- Guides a battery unit onto the one below as two people lower it, using that unit's handle. One part works at each end.
- Datum: x from the tower's middle, y from the handle's middle, heights from the seated unit's lower edge.
- Handle: 7 mm rod, x 238.5 to 245.5, 109 mm long, top at 42, upper corners R15.5. Posts 6 mm thick hold it from outside at y ±51, 13.5 up.
- The lid below ends at 4.
- The unit's floor, 1 mm thick, has its underside at 44, flat from x 202 to 248.5. Inward of that a bead hangs 8 mm lower. M6 bolts of the cell pack pass at x 241, y ±100 and need backing.
- Centre within 0.6 mm, and within 1.2 mm when the connectors meet 25 mm above the seat.
- The handles sit 31 mm behind the tower's middle. A unit turned back to front must stand visibly high on them: at most 191 N a part.
- 160,000 a year.

Three tongues embrace the handle: one beyond each end and one on its inner side, each with 0.6 mm of play. Their tips lie about 5.5 mm above the seat, so they meet the handle's top 36 mm before the unit is down, 11 mm ahead of the connectors. The end ones pass the posts by 1.1 mm.

The inner tongue flares 4.5 mm away from the handle as a lead-in. The end tongues are straight, since the handle's round corners lead them.

Plate and tongues are one stamping in 3 mm DC01, powder coated. The plate's underside is at 41 mm and the handle reaches 42, so a window is cut out above the handle. The plate's two ends back the pack's bolts, through 8 mm holes.

On a unit turned round, an end tongue lands across the rod and holds the unit 36 mm high there, tilted. The tongue's root, 9 mm to the side, then sees at most 191 × 9 / (22 × 3² / 6) = 52 MPa.

The model, in OpenSCAD:

```openscad
// Floor beam. Backs the pack's bolts. Its three tongues slide over a handle of the tier below from 36 above the seat, and have centred the tier before
// the connectors meet at 25. The handles lie behind the middle, so that a tier that is the wrong way round stands on them, 36 high

$fn = 96;

WIDTH = 540;
RIM_T = 1.5;
SIDES = [-1, 1];
NECK_IN = 15;
NECK_X = WIDTH / 2 - NECK_IN - RIM_T;
FLOOR_Z = 44;
// under the floor; _X: its outer edge
BEAM_T = 3;
BEAM_X = 248;
BEAM_W = 44;
BEAM_L = 216;
// the beam's tongues
GUIDE_PLAY = 0.6;
GUIDE_TIP = 5.5;
GUIDE_KNEE = 14;
GUIDE_FLARE = 4.5;
END_TONGUE = 22;
SIDE_TONGUE = 30;
HANDLE_D = 7;
HANDLE_SPAN = 102;
HANDLE_OFF = 11.5;
GUIDE_X = NECK_X - HANDLE_OFF - HANDLE_D / 2;
GUIDE_L = HANDLE_SPAN + HANDLE_D;
CELLS = 32;
CELL_T = 12.2;
WEB_T = 1.2;
PAD_FITTED = 8.6;
BAY = 4 * CELL_T + WEB_T + PAD_FITTED;
STACK_X = (CELLS / 4 * BAY + WEB_T) / 2;
PACK_BOLT_X = STACK_X + 6;
PACK_BOLT_Y = 100;
PACK_BOLT_HOLE = 8;
LAP = 1;  // the tongues' roots reach this far into the plate

function heading(a, b) = atan2(b.y - a.y, b.x - a.x);
function normal(h) = [-sin(h), cos(h)];

// Points along a bend of radius r at corner p, each with the normal there
function bend(p, h, turn, r) =
    let (
        side = sign(turn),
        n0 = normal(h),
        n1 = normal(h + turn),
        centre = p + side * r * (n0 + n1) / (1 + n0 * n1),
        steps = ceil($fn * abs(turn) / 360)
    )
    [for (i = [0 : steps])
        let (n = normal(h + turn * i / steps))
        [centre - side * r * n, n]];

// Section of a sheet t thick, bent along its middle line with an inside radius of one thickness
module strip(points, t) {
    last = len(points) - 1;
    h = [for (i = [0 : last - 1]) heading(points[i], points[i + 1])];
    middle = concat(
        [[points[0], normal(h[0])]],
        [for (i = [1 : last - 1])
            let (turn = (h[i] - h[i - 1] + 540) % 360 - 180)
            each bend(points[i], h[i - 1], turn, t + t / 2)],
        [[points[last], normal(h[last - 1])]]
    );
    polygon(concat(
        [for (m = middle) m[0] + t / 2 * m[1]],
        [for (i = [len(middle) - 1 : -1 : 0]) middle[i][0] - t / 2 * middle[i][1]]
    ));
}

z = FLOOR_Z - BEAM_T / 2;
x = GUIDE_X - GUIDE_PLAY - BEAM_T / 2;
y = GUIDE_L / 2 + GUIDE_PLAY + BEAM_T / 2;
window_x = BEAM_X - END_TONGUE - 4;
window_y = y + 3 * BEAM_T;

module plate() {
    translate([0, 0, FLOOR_Z - BEAM_T])
        linear_extrude(BEAM_T)
            difference() {
                translate([BEAM_X - BEAM_W, -BEAM_L / 2])
                    offset(r = BEAM_T) offset(delta = -BEAM_T)
                        square([BEAM_W, BEAM_L]);
                translate([BEAM_X, 0])
                    square([2 * (BEAM_X - window_x), 2 * window_y], center = true);
                for (s = SIDES)
                    translate([PACK_BOLT_X, s * PACK_BOLT_Y])
                        circle(d = PACK_BOLT_HOLE);
            }
}

module end_tongue(s) {
    translate([BEAM_X - END_TONGUE, 0, 0])
        rotate([90, 0, 90])
            linear_extrude(END_TONGUE)
                strip([[s * (window_y + LAP), z], [s * y, z], [s * y, GUIDE_TIP]], BEAM_T);
}

module side_tongue() {
    rotate([90, 0, 0])
        linear_extrude(SIDE_TONGUE, center = true)
            strip([[window_x - LAP, z], [x, z], [x, GUIDE_KNEE], [x - GUIDE_FLARE, GUIDE_TIP + 0.5]], BEAM_T);
}

union() {
    plate();
    for (s = SIDES)
        end_tongue(s);
    side_tongue();
}
```
